- Covers the battery and electronics on top of a small camera drone. Crews take it off by hand, without tools, at every battery change.
- Datum: aircraft centre at the deck's underside, nose toward −y, z up, in mm.
- Deck inside the rim: 156 wide, y −127 to 110, 2 thick.
- Four fixed studs, 5 mm across and 1.7 high, point outward and 13.4° upward. They meet the cover's outer face at about (±74, −44, 7) and (±78, 24, 7), and have a lead-in ramp on top.
- Battery: 68 wide, y −45 to 93, top at z 45, long edges rounded 3.
- Wires reach x ±72 at z 13.
- A satellite antenna sits underneath at y −77, top at z 33, and must see the sky.
- Full sun, dry weather, air to 40 °C.
- 100 a year.

The cover must let satellite signals through, stand sunlight and flex over four studs. ASA sheet does all three. At 100 a year a vacuum-forming tool is enough, and a 1 mm wall keeps the cover light.

Forming over a raised tool needs draft. The cross-sections are widest 5 mm below the rim, so the sides already lean inward where they start, and the flat tail leans 3°.

The dome is 160 mm wide and 59 mm high. Its ridge toward the nose is blunter than an ellipse, which leaves about 4 mm over the battery's front corners. A plain ellipse of the same height would leave about 1 mm.

After trimming, four 5.2 mm holes are drilled in line with the studs. The wall rides down their ramps and drops over them. To lift it off, fingers must spread the rim by about 1.6 mm at each stud. A plain rim gives them no hold: it ends level with the deck's underside, only about 0.7 mm from the deck's edge, and the outside is smooth. So the rim has four flat tabs, one below each stud, 20 mm long and standing out 10 mm; they are left on when the sheet is trimmed. Two hands free one pair of studs, then the other.

The model, in CadQuery:

```python
"""Canopy."""

import math
import cadquery as cq

CANOPY_HALF, CANOPY_HIGH, CANOPY_NOSE, CANOPY_WALL = 80, 59, 130, 1
CANOPY_CREST, CANOPY_FLANK, CANOPY_BACK = 25, 160, 290  # where it is highest; half-axes of its plan and its ridge toward the tail
CANOPY_BLUNT = 2.6  # exponent of its ridge toward the nose; 2 is an ellipse
CANOPY_SINK = 5  # its sections' centres lie this far under the rim, for draft
TAIL, TAIL_HALF, CORNER, CORNER_HALF, TAIL_DRAFT = 112, 38, 72, 70, 3
LUG_STATIONS = (-44, 24)
STUD_Z = 7
LUG_LEAN = 13.4
STUD_HOLE = 5.2
TAB_L, TAB_REACH, TAB_CORNER = 20, 11.2, 4  # tabs to spread the rim by; measured from the wall at the studs, which is 1.2 further in than the rim


def canopy_row(y, inset):
    """Half-width and height of the dome at y, from its sections' centre."""
    nose, half, top = CANOPY_NOSE - inset, CANOPY_HALF - inset, CANOPY_HIGH + CANOPY_SINK - inset
    ridge, power = (nose + CANOPY_CREST, CANOPY_BLUNT) if y < CANOPY_CREST else (CANOPY_BACK, 2)
    return half * math.sqrt(1 - (y / (nose if y < 0 else CANOPY_FLANK - inset)) ** 2), top * (1 - abs((y - CANOPY_CREST) / ridge) ** power) ** (1 / power)


def dome(inset):
    """The smooth body over the rim, lofted from the nose to beyond the tail."""
    stations = [-(CANOPY_NOSE - inset) * math.cos(math.radians(a)) for a in range(2, 162, 7)]
    wires = []
    for y in stations:
        half, top = canopy_row(y, inset)
        points = [cq.Vector(half * math.cos(t), y, top * math.sin(t) - CANOPY_SINK) for t in (k * math.pi / 12 for k in range(13))]
        rise = cq.Vector(0, 0, top * math.pi / 12)
        arch = cq.Edge.makeSpline(points, tangents=[rise, rise * -1], parameters=list(range(13)), scale=False)
        wires.append(cq.Wire.assembleEdges([arch, cq.Edge.makeLine(points[-1], points[0])]))
    return cq.Solid.makeLoft(wires)


def tail_plan(inset):
    """The plan that cuts the tail and its two corners."""
    slant = math.atan2(TAIL - CORNER, CORNER_HALF - TAIL_HALF)
    x, y, far = TAIL_HALF - inset * math.tan(slant / 2), TAIL - inset, CANOPY_HALF + 20
    side = [(x, y), (far, y - (far - x) * math.tan(slant)), (far, -CANOPY_NOSE - 20)]
    return side + [(-x, y) for x, y in reversed(side)]


def canopy_body(inset=0.0, low=0.0):
    top = CANOPY_HIGH + 5
    lean = math.tan(math.radians(TAIL_DRAFT))
    cutter = (
        cq.Workplane("XY", origin=(0, 0, low))
        .polyline(tail_plan(inset + low * lean)).close()
        .workplane(offset=top - low)
        .polyline(tail_plan(inset + top * lean)).close()
        .loft(ruled=True)
    )
    return cq.Workplane(obj=dome(inset)).intersect(cutter)


def lug_places(body):
    """Where the canopy's four studs stand, with x pointing out of the wall in plan."""
    places = []
    for y in LUG_STATIONS:
        start = cq.Vector(0, y, STUD_Z)
        ray = cq.Edge.makeLine(start, cq.Vector(CANOPY_HALF + 20, y, STUD_Z))
        point = max((v.Center() for v in ray.intersect(body).Vertices()), key=lambda p: p.x)
        wall = body.facesIntersectedByLine(start, cq.Vector(1, 0, 0), direction="AlongAxis")[-1]
        normal = wall.normalAt(point)
        bearing = round(math.degrees(math.atan2(normal.y, normal.x)))
        places += [
            cq.Location((s * round(point.x, 2), y, STUD_Z), (0, 0, bearing if s > 0 else 180 - bearing))
            for s in (1, -1)
        ]
    return places


LUG_AXIS = cq.Location((0, 0, 0), (0, 90 - LUG_LEAN, 0))  # at a stud's place: z along the stud, x down the wall

canopy = canopy_body()
places = lug_places(canopy.val())

tab = (
    cq.Workplane("XY")
    .box(2 * TAB_REACH, TAB_L, CANOPY_WALL, centered=(True, True, False))  # the inner half goes when the body is hollowed
    .edges("|Z").fillet(TAB_CORNER)
    .translate((0, 0, -STUD_Z))
)
for place in places:
    canopy = canopy.union(cq.Workplane(obj=tab.val().moved(place)))

canopy = canopy.cut(canopy_body(CANOPY_WALL, -1))

stud_hole = cq.Workplane("XY").cylinder(6, STUD_HOLE / 2)
for place in places:
    canopy = canopy.cut(cq.Workplane(obj=stud_hole.val().moved(place * LUG_AXIS)))

result = canopy
```
